This shaft carries the rotor of a dry, closed six-pole servo motor and drives a belt pulley with up to 0.7 N m either way at 3,000 rpm; 1,000 are needed a year. From the motor's mounting face, positive rearward in mm, it carries the pulley (bore 9, key 3 x 3 x 16 centred at -14.5) from -25 to a stop at -5, a 6000 bearing from 1 to 9 with a 10 x 1 circlip ahead, glued arc magnets of 17.64 bore from 19.5 to 94.5, a 608 bearing from 101.5 to 108.5, and an encoder hub of 8 bore from 124 to 134, held by a central M3 screw reaching 10 deep. The magnets close their flux through this shaft, they and everything behind them go on from the rear, and the belt pulls sideways with 70 N at -19.

Magnets, bearings, pulley and encoder hub slide on from one end or the other, so the shaft is thickest in the middle and steps down both ways. It is turned from 42CrMo4, the keyway is milled, and the journals and magnet seat are ground. This steel is magnetic, so the 17.6 mm middle also serves as the rotor's return iron.

Shoulders of 12 mm stop both bearings and touch only their inner rings. The bearing seats, 10.005 and 8.005 mm, give a light press. The encoder end is 7.98 mm, so the rear bearing slides freely over it before it meets its seat.

A groove 1.1 mm wide takes the front bearing's circlip. The belt acts 20 mm from its rear edge, so bending at the 9.6 mm root is 70 x 20 / 87 = 16 N/mm², low for this steel even though it reverses every turn.

The M3 thread reaches 11 mm deep, and its countersink takes the tailstock centre.

The part in build123d (millimetres):

```python
"""Motor shaft."""

import math
from build123d import *

PITCH = {2.5: 0.45, 3: 0.5, 4: 0.7, 5: 0.8, 6: 1, 8: 1, 10: 1.25, 13: 1, 16: 1, 18: 1, 23: 1, 24: 1}
SLIP = 0.02  # comes off a ground or finely turned seat
SHAFT_AT, SHAFT_L = -5, 20
FLANGE_L = 10
BODY_L = 94
REAR_X = FLANGE_L + BODY_L
FRONT_BEARING = (10, 26, 8)
FRONT_BEARING_X = 1
SHAFT_CLIP = (13.2, 9.6, 1)
BORE_CLIP_X = FRONT_BEARING_X + FRONT_BEARING[2]
SHAFT_GROOVE_W = 1.1
REAR_BEARING = (8, 22, 7)
REAR_BEARING_X = 101.5
WAVE_L = 1.6
REAR_SEAT_TO = REAR_BEARING_X + REAR_BEARING[2] + WAVE_L - REAR_X
ENCODER_FLOOR = 20
STACK_X = 19.5
STACK_L = 75
CORE_D = 17.6
SHAFT_D, SHAFT_SHOULDER_D, ENCODER_STUB_D, ENCODER_STUB_L, SHAFT_TAP_L = 9, 12, 8, 10, 11
SHAFT_CENTRE_D, SHAFT_CENTRE_L = 5.3, 2  # DIN 332-D M3
KEY_W = 3
KEY_L = 16
KEY_AT = 9.5
KEY_DEPTH = 1.8
ENCODER_X = REAR_X + ENCODER_FLOOR
CENTRE = [(0, 0)]
SIDE = Plane.YZ  # for holes from the side: spots are (y, z)


def turned(points, mode=Mode.ADD):
    """Revolves an outline of (diameter, z) about Z."""
    with BuildSketch(Plane.XZ) as half:
        Polygon(*[(d / 2, z) for d, z in points], align=None)
    revolve(half.sketch, Axis.Z, mode=mode)


def prism(sketch, z0, z1, mode=Mode.ADD, plane=Plane.XY):
    extrude(plane.offset(z0) * sketch, z1 - z0, dir=plane.z_dir, mode=mode)


def pocket(sketch, z0, z1, plane=Plane.XY):
    prism(sketch, z0, z1, Mode.SUBTRACT, plane)


def boss(d, z0, z1, spots=CENTRE, plane=Plane.XY, mode=Mode.ADD):
    with BuildSketch() as circles:
        with Locations(*spots):
            Circle(d / 2)
    prism(circles.sketch, z0, z1, mode, plane)


def hole(d, z0, z1, spots=CENTRE, plane=Plane.XY):
    boss(d, z0, z1, spots, plane, Mode.SUBTRACT)


def tapped(d, z0, z1, spots=CENTRE, plane=Plane.XY):
    """A thread from z0 to z1; its core hole goes two pitches further."""
    hole(d, z0, z1, spots, plane)
    hole(d - PITCH[d], z1, z1 + math.copysign(2 * PITCH[d], z1 - z0), spots, plane)


def slots(w, length, spots=CENTRE):
    """Round-ended slots along the sketch's second axis."""
    with BuildSketch() as s:
        with Locations(*spots):
            SlotOverall(length, w, rotation=90)
    return s.sketch


SHAFT_STEPS = [  # diameter, from, to; the bearing seats are k5
    (SHAFT_D - SLIP, SHAFT_AT - SHAFT_L, SHAFT_AT),
    (FRONT_BEARING[0] + 0.005, SHAFT_AT, BORE_CLIP_X),
    (SHAFT_SHOULDER_D, BORE_CLIP_X, STACK_X),
    (CORE_D, STACK_X, STACK_X + STACK_L),
    (SHAFT_SHOULDER_D, STACK_X + STACK_L, REAR_BEARING_X),
    (REAR_BEARING[0] + 0.005, REAR_BEARING_X, REAR_X + REAR_SEAT_TO),
    (ENCODER_STUB_D - SLIP, REAR_X + REAR_SEAT_TO, ENCODER_X + ENCODER_STUB_L)]


def key_seat():
    return slots(KEY_W, KEY_L, [(0, SHAFT_AT - KEY_AT)])


def ring(d, bore, length):
    with BuildPart() as p:
        boss(d, 0, length)
        hole(bore, 0, length)
    return p.part


end = ENCODER_X + ENCODER_STUB_L
with BuildPart() as p:
    for step in SHAFT_STEPS:
        boss(*step)
    pocket(key_seat(), SHAFT_D / 2 - KEY_DEPTH, SHAFT_D / 2, SIDE)
    add(Pos(Z=FRONT_BEARING_X) * ring(*SHAFT_CLIP[:2], -SHAFT_GROOVE_W), mode=Mode.SUBTRACT)
    tapped(3, end, end - SHAFT_TAP_L)
    turned([(0, end), (SHAFT_CENTRE_D, end), (3, end - SHAFT_CENTRE_L), (0, end - SHAFT_CENTRE_L)], Mode.SUBTRACT)

result = p.part
```
